- Closes a quadcopter's front arm from below and carries a folding leg. Two a craft, 200,000 a year.
- Datum: motor axis, at the underside of the motor's floor in the arm. x points outward, depths go down.
- Arm: a round room, 19.8 mm across, open at depth 7.6. A wire channel has its mouth at depth 3.2; it widens from 9.8 mm at x −8 to 11 mm toward x −45.7, and ends there in a round, 11.8 mm across. Where it meets the room, the room's wall is cut away to the same 9.8 mm, right down to the rim. It has 1.35 mm pilots at x −16 and −45.7.
- Yoke: it joins the arm to the body, and has a cheek under the channel's round end, 0.18 mm below the mouth. Its 1.7 mm screw goes up through the cover into the pilot at x −45.7.
- Four 1.4 x 5 mm motor screws come up on a 12 mm circle, at 45° to x. They need 2.8 mm of thread above a 1.2 mm floor.
- The arm's outer wall has a window, 2.3 x 1.6 mm, its lower edge at depth 2.
- Leg: swings 90° outward on a 1.5 x 12 mm grooved pin, across the arm at x 2, depth 10.8. Its slot is 3.8 mm wide. A spring finger 5.5 mm inboard of the pin has a notch 0.7 mm deep at the pin's height, with flanks of 50° for down and 35° for folded.
- The foot, 36 mm below the pin, sees up to 5 N sideways.

The leg's load, 5 × 36 = 180 N mm, is too much for a clipped-on lid. So the motor's own screws hold this cover: four 4.5 mm tubes rise to the motor's floor and are clamped under it. Each has a deep 3 mm well, with a 1 mm web for the screw head, which leaves the 2.8 mm of thread asked for.

It is one ABS moulding, 1.2 mm thick: a disc under the motor, a step, and a strip that closes the channel. A small hook holds it in the window until the screws are in.

Under the disc stands a lug, 3.6 mm wide, bored 1.48 mm to grip the pin. Its two teeth bend the leg's finger by 0.3 mm, one at 50° to hold the leg down and one at 35° to hold it folded. The steep tooth's flank faces up under the disc, so a window above it lets the mould reach it. The pin's bore needs a slide.

The part in build123d (millimetres):

```python
"""Front wire cover. x runs from the arm's pivot and z points up: the brief's datum is at x = 70, z = -5.4."""

import math
from build123d import *

WALL = 1.2
THIN = 1.0
DRAFT = 1
FIT = 0.1
CLEAR = 2.0
WELL = 3.6
SMALL_CLEAR = 1.6
SMALL_WELL = 3.0
REACH = 70
FRONT = -1
CUP, CUP_DEPTH, MOTOR_SEAT = 22, 13, -4.2
BEAM = (13.4, 12.2)
BEAM_BOTTOM = -8.6
KNUCKLE_X, KNUCKLE = 24.3, 14.2
COVER_SCREW_X, COVER_TUBE, HOOK, HOOK_BARB, HOOK_X, HOOK_Z = 54, 4.5, 0.8, 0.52, 79.6, -7.4
LEG_TOP = (10.4, 13)
KNEE = 3.2
LUG = 3.6
LUG_FRONT = 2.6
PIN = (1.5, 12)
LEG_FOLD = 90
PIN_X = LEG_TOP[0] / 2 - KNEE
PIN_Z = -CUP_DEPTH - KNEE
PIN_SEAT = PIN[0] - 0.02
FINGER_X = -5.5
NOTCH, NOTCH_Z, NOTCH_FLANKS = 0.7, (-0.4, 0.5), (35, 50)  # across the finger: depth, floor, and the flanks that hold the leg folded and down
LUG_TOOTH, LUG_ROOTS, LUG_DEPTHS, LUG_PRELOAD = 0.6, (-0.1, -0.7), (0.4, 0.65), 0.3  # the lug's teeth: tip, and how deep their flanks start and end in the notch, folded and down
MOUNT_CIRCLE = 12
MOUNT_ANGLES = (45, 135, 225, 315)


def tan(degrees):
    return math.tan(math.radians(degrees))


def inset(points, by):
    """An anticlockwise outline with every side moved inward."""
    corners, moved = [Vector(*p) for p in points], []
    for before, corner, after in zip(corners[-1:] + corners, corners, corners[1:] + corners[:1]):
        a, b = (Vector(0, 0, 1).cross(side.normalized()) for side in (corner - before, after - corner))
        moved.append(tuple(corner + (a + b) * (by / (1 + a.dot(b))))[:2])
    return moved


def box_plan(x0, x1, y0, y1):
    return [(x0, y0), (x1, y0), (x1, y1), (x0, y1)]


def tiers(points, levels, plane=Plane.XY):
    """A faceted solid through one outline at several levels (height, inset)."""
    rings = [[(x, y, z) for x, y in inset(points, by)] for z, by in levels]
    sides = [(low[k - 1], low[k], high[k], high[k - 1]) for low, high in zip(rings, rings[1:]) for k in range(len(points))]
    return plane * Solid(Shell([Face(Wire.make_polygon(corners)) for corners in (rings[0], *sides, rings[-1])]))


def prism(points, z0, z1, draft=DRAFT, plane=Plane.XY):
    """The outline at z0, narrowing toward z1."""
    return tiers(points, [(z0, 0), (z1, abs(z1 - z0) * tan(draft))], plane)


def peg(x, y, d, z0, z1, draft=DRAFT / 2, plane=Plane.XY):
    """A round boss or core pin of diameter d at z0, narrowing toward z1."""
    foot, height = Plane((x, y, z0), x_dir=(1, 0, 0), z_dir=(0, 0, z1 - z0)), abs(z1 - z0)
    return plane * (Solid.make_cone(d / 2, d / 2 - height * tan(draft), height, foot) if draft else Solid.make_cylinder(d / 2, height, foot))


def mount_holes():
    """The motor's screws, about its axis."""
    return [tuple(Vector(MOUNT_CIRCLE / 2, 0).rotate(Axis.Z, angle))[:2] for angle in MOUNT_ANGLES]


def leg_place(end):
    """A leg's pin on its arm. All legs fold toward the tail of the folded craft, so the rear ones fold inward."""
    return Location((REACH, 0, PIN_Z), (0, 0, 0 if end == FRONT else 180)) * Pos(PIN_X)


def notch_flank(side, depth):
    """About the pin: the point so deep on the lower (0) or upper (1) flank of the finger's notch."""
    return FINGER_X - depth, NOTCH_Z[side] + (2 * side - 1) * (NOTCH - depth) / tan(NOTCH_FLANKS[side])


def lug_tooth(side):
    """As the leg sees it: the root and tip of a tooth's working flank, which bends the finger out by LUG_PRELOAD, and the far end of its tip."""
    root, tip = (Vector(notch_flank(side, depth)) - Vector(LUG_PRELOAD, 0) for depth in (LUG_ROOTS[side], LUG_DEPTHS[side]))
    return [root, tip, tip - Vector(0, (2 * side - 1) * LUG_TOOTH)]


def leg_lug():
    """About the pin: the lug, with a steep tooth that holds the leg down and a gentle one that holds it folded. Its front is the folded leg's stop."""
    down, up = lug_tooth(1), [corner.rotate(Axis.Z, LEG_FOLD) for corner in reversed(lug_tooth(0))]
    outline = [(LUG_FRONT, KNEE), (down[0].X + FIT, KNEE), *down, down[2] + Vector(2, -1.6), (-2, -2.8), up[0] + Vector(-1, 1), *up, (up[2].X + FIT, -2), (LUG_FRONT - 0.05, -0.6)]
    with BuildPart() as lug:
        with BuildSketch(Plane.XZ):
            Polygon(*outline, align=None)
        extrude(amount=LUG, both=True)
        add(prism(box_plan(-10, 10, -LUG / 2, LUG / 2), KNEE, -10, DRAFT / 2), mode=Mode.INTERSECT)
        add(peg(0, 0, PIN_SEAT, -LUG, LUG, 0, Plane.XZ), mode=Mode.SUBTRACT)
    return lug.part


def tooth_window():
    """About the pin: through the cover, above the steep tooth."""
    root, tip, _ = lug_tooth(1)
    return prism(box_plan(tip.X - FIT, root.X + FIT, -LUG / 2 - FIT / 2, LUG / 2 + FIT / 2), tip.Y, KNEE + 2 * WALL, -DRAFT / 2)


end = FRONT

top, step, inside = BEAM_BOTTOM + WALL, REACH - CUP / 2 + 1.2, CUP / 2 - 1.1 - FIT
half = BEAM[1] / 2 - WALL - FIT
with BuildPart() as cover:
    with BuildSketch(Plane.XY.offset(BEAM_BOTTOM)):
        Polygon((KNUCKLE_X, -BEAM[0] / 2 + WALL + FIT), (step + WALL, -half), (step + WALL, half), (KNUCKLE_X, BEAM[0] / 2 - WALL - FIT), align=None)
        with Locations((KNUCKLE_X, 0)):
            Circle(KNUCKLE / 2 - WALL - FIT)
        with Locations((KNUCKLE_X, 0), (COVER_SCREW_X, 0)):
            Circle(CLEAR / 2, mode=Mode.SUBTRACT)
    extrude(amount=WALL)
    add(peg(KNUCKLE_X, 0, WELL + 1, BEAM_BOTTOM, BEAM_BOTTOM - 0.15, 0) - peg(KNUCKLE_X, 0, CLEAR, 0, -CUP_DEPTH, 0))  # a land for the yoke's cheek
    add(prism([(step + 0.1, -CUP_DEPTH), (step + WALL + 0.1, -CUP_DEPTH), (step + WALL, top), (step, top)], -half, half, 0, Plane.XZ))
    with BuildSketch(Plane.XY.offset(-CUP_DEPTH)):
        with Locations((REACH, 0)):
            Circle(inside)
        with Locations((step + 2.1, 0)):
            Rectangle(4, 2 * half)
        with Locations((HOOK_X + 1, 0)):
            Rectangle(2, 8, mode=Mode.SUBTRACT)
    extrude(amount=WALL)
    add(leg_place(end) * tooth_window(), mode=Mode.SUBTRACT)

    # the motor's four screws clamp these tubes to its seat, and so carry the leg; the hook only holds the cover until they are in
    for x, y in mount_holes():
        add(peg(REACH + x, y, COVER_TUBE, WALL - CUP_DEPTH, MOTOR_SEAT - WALL))
        add([peg(REACH + x, y, SMALL_WELL, -CUP_DEPTH, MOTOR_SEAT - WALL - THIN), peg(REACH + x, y, SMALL_CLEAR, -CUP_DEPTH, MOTOR_SEAT, 0)], mode=Mode.SUBTRACT)
    x = HOOK_X
    add(prism([(x - HOOK, WALL - CUP_DEPTH), (x, WALL - CUP_DEPTH), (x, HOOK_Z + 0.15), (x + HOOK_BARB, HOOK_Z + 0.15), (x + HOOK_BARB, HOOK_Z + 0.45), (x - 0.1, HOOK_Z + 1.5), (x - HOOK + 0.1, HOOK_Z + 1.5)], -1, 1, 0, Plane.XZ))
    add(leg_place(end) * leg_lug())

result = cover.part
```
